An air-driven robot digit curls because one side lengthens and the other doesn't. This is the side that doesn't; it also helps to straighten the digit when the air is let out, and it touches what the hand holds.

It closes a soft ribbed body of healing rubber, 16 mm wide. From the first groove as zero, the body's chambers are open toward the strip from 2.5 to 78 mm, over 12 mm of the width. The air channel that leads to them through the root, from -13 mm, is open toward the strip too, over 4 mm. The tip is at 80 mm, with R1.6 corners. Rubbers of this family bond to each other at 90 °C.

The root runs back 20 mm into a socket whose ridges, 6.2 mm long and 1.6 mm high, stand at -14 mm on one side and -11 mm on the other. Body and strip share a depth of 15 mm, and the body needs at least 12.

Proof pressure is 180 kPa. The digit bends past 90° many times, so nothing brittle. We need 25 a year.

A metal or plastic spring would not bond to the body or heal with it, so the strip is a stiff grade of the same rubber, about 92 Shore A. It bends easily but stretches far less than the soft side.

Thickness is the main choice. Air loads the strip across the 12 mm opening. The seams hold its edges, but the soft flanks let them turn, so bending stress at proof pressure is 3 × 0.18 × 12² / (4 × 2.5²) = 3.1 MPa for 2.5 mm, and would be 8.6 MPa for 1.5 mm. At 2.5 mm the body still gets 12.5 mm.

The part is flat, so it is cut from cast sheet and needs no mould. It is 100 mm long and 16 mm wide, which leaves a 2 mm seam along each side of the chambers and at the tip. Two notches, 6 x 1.5 mm, take the socket's ridges with 0.1 mm of squeeze, and R1.6 corners make it flush with the body's end.

The part in FreeCAD (millimetres):

```python
"""Finger strip. The side that doesn't stretch, and the spring that straightens the digit."""

import FreeCAD as App
import Part
from FreeCAD import Vector

RIBS = 8
PITCH = 10
DIGIT_L = RIBS * PITCH
DIGIT_W = 16
STRIP_T = 2.5
RIB_EDGE = 1.6
ROOT_L = 20
NOTCHES = {-1: -14, 1: -11}  # side: place; staggered, so that the socket's ridges take a digit one way round only
NOTCH_W, NOTCH_DEEP = 6, 1.5


def root_outline(length, tight=0.0):
    """A digit seen from its gripping face, with the notches of its root; its socket is that much tighter at the ridges."""
    points = []
    for side, at in NOTCHES.items():
        edge = side * DIGIT_W / 2
        floor = side * (DIGIT_W / 2 - NOTCH_DEEP - tight)
        low = at - NOTCH_W / 2 - tight
        high = at + NOTCH_W / 2 + tight
        run = [
            Vector(0, edge, -ROOT_L),
            Vector(0, edge, low),
            Vector(0, floor, low),
            Vector(0, floor, high),
            Vector(0, edge, high),
            Vector(0, edge, length),
        ]
        points += run if side < 0 else run[::-1]  # up one side, down the other
    return Part.Face(Part.makePolygon(points + points[:1]))


strip = root_outline(DIGIT_L).extrude(Vector(-STRIP_T, 0, 0))
tip_corners = [
    e for e in strip.Edges
    if e.CenterOfMass.z > DIGIT_L - 0.01 and abs(e.CenterOfMass.y) > DIGIT_W / 2 - 0.01
]
strip = strip.makeFillet(RIB_EDGE, tip_corners)  # flush with the body's tip

result = strip
Part.show(result)
```
